You're designing the lower body shell of a floor cleaning robot: the visible wall between a moving bumper deck and the hood.

The datum is the top of four M4 pillars at 174 mm left and right, 215 mm ahead of and behind the drive axle. The deck moves 3 mm below that level. The hood's rim is 102 mm above it: 490 mm wide, from 360 mm ahead to 392 mm behind, with 125 mm corners. Leave a neat seam there; the hood rests on other supports.

The frame and its cables rise through the middle, 320 mm wide, from 285 mm ahead to 322 mm behind. At the front, 335 mm ahead, a lidar needs an opening: its base is 164 mm wide at the bottom and 132 mm at 38 mm up, and its 122 mm cap ends at 92 mm. Each corner gets a light 133 × 20 mm, centred 49 mm up. Indoor use, knocks from carts, 200 a year.

A shell 750 mm long at 200 a year is a case for vacuum forming. I use ABS with a 3 mm wall, which takes knocks, drawn into a hollow tool so that the outside is the accurate face.

The walls lean 2 degrees to leave the tool, and the bottom edge is rounded to 50 mm so that the sheet thins less there. The rim stops 0.8 mm below the hood and stands 0.7 mm inside it. The seam then reads as a step, and small errors don't show.

The floor rests on the four pillars. Its holes are 5.5 mm for M4 screws, because over 430 mm ABS grows about 0.7 mm in 20 degrees of warming.

A floor opening of 330 × 616 mm lets the frame and cables through, and leaves a ledge that stiffens the walls. Seen from the front, the lidar's notch follows base and cap with about a millimetre of air or less. Both are round and widest behind the front wall, so the real gap at the wall's edge grows to about 4 mm beside the cap. The notch and the four light windows are routed after forming.

The part in FreeCAD (millimetres):

```python
"""Tub. The origin lies on the floor under the middle of the drive axle, 176 mm below the pillars' tops; the front is toward -y."""

import math
import FreeCAD as App
import Part
from FreeCAD import Vector

SIDES = (1, -1)  # left, right
BOND = 0.1
CLEAR = {3: 3.4, 4: 4.5, 5: 5.5, 6: 6.6, 8: 9}
WALL = 3  # of the formed covers
HALF_W, NOSE, TAIL, CORNER = 245, 360, 392, 125  # from the drive axle
SEAM = 278
TUB_Z, TUB_R, TUB_DRAFT, SEAM_GAP, SEAM_STEP = 176, 50, 2, 0.8, 0.7
TUB_OPENING = (330, -292, 324, 50)
STANDOFF_X, STANDOFF_Y = 174, 215
LIGHT_Z, LIGHT_L, LIGHT_H, LIGHT_TURN = 225, 133, 20, 36
PEDESTAL_TOP = 214
PEDESTAL_TOP_D = 132
PEDESTAL_FOOT_D = 164
CAP_TOP = 268
CAP_D = 122
UP = Vector(0, 0, 1)


def tan(angle):
    return math.tan(math.radians(angle))


def rounded_plan(z, w, front, rear, r):
    x = w / 2 - r
    corners = [(x, rear - r), (-x, rear - r), (-x, front + r), (x, front + r)]
    arcs = [Part.makeCircle(r, Vector(cx, cy, z), UP, 90 * i, 90 * i + 90) for i, (cx, cy) in enumerate(corners)]
    edges = []
    for arc, following in zip(arcs, arcs[1:] + arcs[:1]):
        start = arc.valueAt(arc.LastParameter)
        end = following.valueAt(following.FirstParameter)
        edges += [arc, Part.makeLine(start, end)]
    return Part.Wire(edges)


TUB_RIM = SEAM - SEAM_GAP
LIGHTS = [
    App.Placement(
        Vector(sx * (HALF_W - CORNER), sy * (reach - CORNER), 0),
        App.Rotation(UP, 90 - sx * 90 + sx * sy * LIGHT_TURN),
    )
    for sy, reach in ((-1, NOSE), (1, TAIL))
    for sx in SIDES
]
STANDOFFS = [(s * STANDOFF_X, y) for y in (-STANDOFF_Y, STANDOFF_Y) for s in SIDES]


def body_plan(z, side):
    return rounded_plan(z, 2 * (HALF_W - side), side - NOSE, TAIL - side, CORNER - side)


def tub_form(sink, high=TUB_RIM):
    low, inset = TUB_Z + sink, SEAM_STEP + sink
    plans = [body_plan(z, inset + (TUB_RIM - z) * tan(TUB_DRAFT)) for z in (low, high)]
    form = Part.makeLoft(plans, True, True)
    bottom = [e for e in form.Edges if abs(e.CenterOfMass.z - low) < 0.01]
    return form.makeFillet(TUB_R - sink, bottom)


def light_cutter(gap=0):
    r = LIGHT_H / 2 + gap
    y = LIGHT_L / 2 + gap - r
    a, b = Vector(CORNER, -y, LIGHT_Z - r), Vector(CORNER, y, LIGHT_Z - r)
    c, d = Vector(CORNER, y, LIGHT_Z + r), Vector(CORNER, -y, LIGHT_Z + r)
    outline = Part.Wire([
        Part.makeLine(a, b),
        Part.Arc(b, Vector(CORNER, y + r, LIGHT_Z), c).toShape(),
        Part.makeLine(c, d),
        Part.Arc(d, Vector(CORNER, -y - r, LIGHT_Z), a).toShape(),
    ])
    return Part.Face(outline).extrude(Vector(-35, 0, 0))


def lidar_notch():
    """The tub's opening round the lidar's cap and pedestal, seen from the front."""
    half = [
        (PEDESTAL_FOOT_D / 2 + 8, TUB_Z - 18),
        (PEDESTAL_TOP_D / 2 + 0.5, PEDESTAL_TOP + 0.5),
        (CAP_D / 2 + 0.6, PEDESTAL_TOP + 6),
        (CAP_D / 2 - 0.6, CAP_TOP + 0.6),
    ]
    points = [Vector(x, -NOSE, z) for x, z in half + [(-x, z) for x, z in half[::-1]]]
    depth = TUB_OPENING[1] + NOSE + 10
    notch = Part.Face(Part.makePolygon(points + points[:1])).extrude(Vector(0, depth, 0))
    rounded = [
        e for e in notch.Edges
        if abs(e.Length - depth) < 0.01
        and min(abs(e.CenterOfMass.z - half[i][1]) for i in (1, 3)) < 0.01
    ]
    return notch.makeFillet(8.5, rounded)


tub = tub_form(0).cut(tub_form(WALL, TUB_RIM + 5))
tub = tub.cut(Part.Face(rounded_plan(TUB_Z, *TUB_OPENING)).extrude(Vector(0, 0, WALL)))
for x, y in STANDOFFS:
    tub = tub.cut(Part.makeCylinder(CLEAR[5] / 2, WALL, Vector(x, y, TUB_Z)))
tub = tub.cut(lidar_notch())
for light in LIGHTS:
    tub = tub.cut(light_cutter(2 * BOND).transformed(light.toMatrix()))

result = tub
Part.show(result)
```
